This is the lower front skin of an indoor carrier robot, from one side round both corners to the other. Dimensions are from the centreline, the robot's middle and the ground.

- Four frame tabs with M4 threads, tops at 222: at 180 to each side and 407 ahead, and at 292 to each side and 260 ahead.
- Side covers end 212 ahead. Their faces stand 312 out at a height of 81 and lean inwards by 2 degrees; the skin must run on flush.
- Bumper: top at 80, face 440 ahead and 325 out, corner radius 105. Stay inside it.
- Charging contacts, 132 wide and 52 high, centred at 182, must lie open.
- A scanner 50 in diameter stands 372 ahead and, seen from the front, 257 to the right, and stays in place when the cover is pulled off forwards.
- Knocks and wet wiping. 300 a year.

The two leaning corners are cones, which could be rolled, but the rounded top edge curves both ways where it runs round them, and that can't be bent from flat sheet. At 300 a year an injection tool this size would not pay, so I vacuum form ABS to a 3 mm wall and trim it on the router. The 2 degree lean that the neighbours set is also the draft that frees it from the mould.

The shell starts at 81, just over the bumper, and is 144 high. Its top turns in as a lip 23 wide with an edge radius of 6; the lip rests on the tabs and has four 5.5 holes, which forgive some trimming error. Beside the scanner the lip has a slot 53 wide that opens to the rear, so the cover slides off forwards past it. The window of 154 × 66 leaves 11 at the sides and 7 above and below the contacts. The rear edge stops 1 mm short of the side covers.

The model, in build123d:

```python
"""Front cover. Ahead is -y; z = 0 is the shell's lower edge, 81 above the ground."""

import math
from build123d import *

CLEAR = {3: 3.4, 4: 4.5, 5: 5.5, 6: 6.6, 8: 9}
CORNER_X, CORNER_Y = 220, 335
WALL, DRAFT, EDGE_R = 3, 2, 6  # formed covers lean by their draft
COVER_R, COVER_Z, COVER_TOP, LIP_R = 92, 81, 225, 64
SIDE_Y, SIDE_L, SEAM = -25, 374, 1
SIDE_WINDOW_Z = 149
VENT, VENT_D, VENT_PITCH, VENT_Y = (10, 8), 6, 12, 236  # rear cover only: a field of holes on each side
SCREW_R = 72  # line of the cover screws
END_TAB_X = 180
FRONT_TAB_Y = -260
CHARGE_WINDOW, CHARGE_Z = (154, 66, 4), 182
SWITCH_WINDOW, SWITCH_Z = (52, 44, 8), 155  # rear cover only: a hand reaches the main switch here
SCANNER_AT = (257, -372)
SCANNER_D = 50
PLATE_Z, PLATE_T = 108, 3
FLOOR = PLATE_Z + PLATE_T
CASTOR_X = 230
BREAKER = ((CASTOR_X, 356, FLOOR), (54, 58, 65), (0, 43))
X = Vector(1, 0, 0)
Y = Vector(0, 1, 0)
SIDES = (1, -1)


def tan(degrees):
    return math.tan(math.radians(degrees))


def pair(x, y=0):
    return [(x, y), (-x, y)]


def at_scanners(spots):
    """Spots given about a scanner, in the plan of the base, for the one here and the one at the opposite rear corner."""
    return [(s * (SCANNER_AT[0] + (a + b) / math.sqrt(2)), s * (SCANNER_AT[1] + (b - a) / math.sqrt(2))) for s in SIDES for a, b in spots]


FRONT_TABS = pair(END_TAB_X, -CORNER_Y - SCREW_R) + pair(CORNER_X + SCREW_R, FRONT_TAB_Y)
VENT_HOLES = [(VENT_PITCH * (i - (VENT[0] - 1) / 2), VENT_PITCH * (k - (VENT[1] - 1) / 2)) for i in range(VENT[0]) for k in range(VENT[1])]


def level(z):
    return Plane.XY.offset(z)


def rounded(w, l, r, plane=Plane.XY, at=((0, 0),)):
    with BuildSketch(plane) as sketch:
        with Locations(*at):
            RectangleRounded(w, l, r) if r else Rectangle(w, l)
    return sketch.sketch


def discs(d, plane=Plane.XY, at=((0, 0),)):
    with BuildSketch(plane) as sketch:
        with Locations(*at):
            Circle(d / 2)
    return sketch.sketch


def plan(r, z=0):
    """The base's outline with corners of radius r."""
    return rounded(2 * (CORNER_X + r), 2 * (CORNER_Y + r), r, level(z))


def cut_through(sketch):
    extrude(sketch, 1500, both=True, mode=Mode.SUBTRACT)


def drill(d, spots, plane=Plane.XY, depth=None):
    """Holes square to the plane: right through, or so deep behind it."""
    if depth:
        extrude(discs(d, plane, spots), -depth, mode=Mode.SUBTRACT)
    else:
        cut_through(discs(d, plane, spots))


def tub(foot, height, edge, draft=DRAFT):
    """A drafted body on the sketch foot, its top edge rounded."""
    with BuildPart() as body:
        extrude(foot, height, taper=draft)
        fillet(body.edges().group_by(Axis.Z)[-1], edge)
    return body.part


COVER_H = COVER_TOP - COVER_Z
FRONT_SEAM = SIDE_Y - SIDE_L / 2 - SEAM


def cover_opening(z=0):
    """What is trimmed from the top of this cover and the rear one: all inside the lip, and the way past the one scanner at each end as a cover slides off."""
    with BuildSketch(level(z)) as opening:
        add(plan(LIP_R))
        for x, y in at_scanners([(0, 0)]):
            SlotCenterPoint((x, math.copysign(CORNER_Y, y)), (x, y), SCANNER_D + 3)
    return opening.sketch


def end_window_plane(way):
    rise = CHARGE_Z - COVER_Z
    return Plane((0, way * (CORNER_Y + COVER_R - rise * tan(DRAFT)), rise), X, (0, way, tan(DRAFT)))


def switch_window():
    return rounded(*SWITCH_WINDOW, end_window_plane(1), [(BREAKER[0][0], CHARGE_Z - SWITCH_Z)])


def vent_plane(side):
    window = side_window_plane()
    return Plane((side * (CORNER_X + COVER_R + window.origin.X), VENT_Y, window.origin.Z), Y, (side, 0, tan(DRAFT)))


def side_window_plane():
    rise = SIDE_WINDOW_Z - COVER_Z
    return Plane((-rise * tan(DRAFT), 0, rise), Y, (1, 0, tan(DRAFT)))


way = -1
seam = FRONT_SEAM
window = CHARGE_WINDOW
tabs = FRONT_TABS

with BuildPart() as cover:
    add(tub(plan(COVER_R), COVER_H, EDGE_R))
    add(tub(plan(COVER_R - WALL), COVER_H - WALL, EDGE_R - WALL), mode=Mode.SUBTRACT)
    cut_through(cover_opening())
    split(bisect_by=Plane((0, seam, 0), z_dir=Y * way))
    cut_through(rounded(*window, end_window_plane(way)))
    if way > 0:
        cut_through(switch_window())
        for side in SIDES:
            drill(VENT_D, VENT_HOLES, vent_plane(side).offset(WALL), 3 * WALL)
    drill(CLEAR[5], tabs)

result = cover.part
```
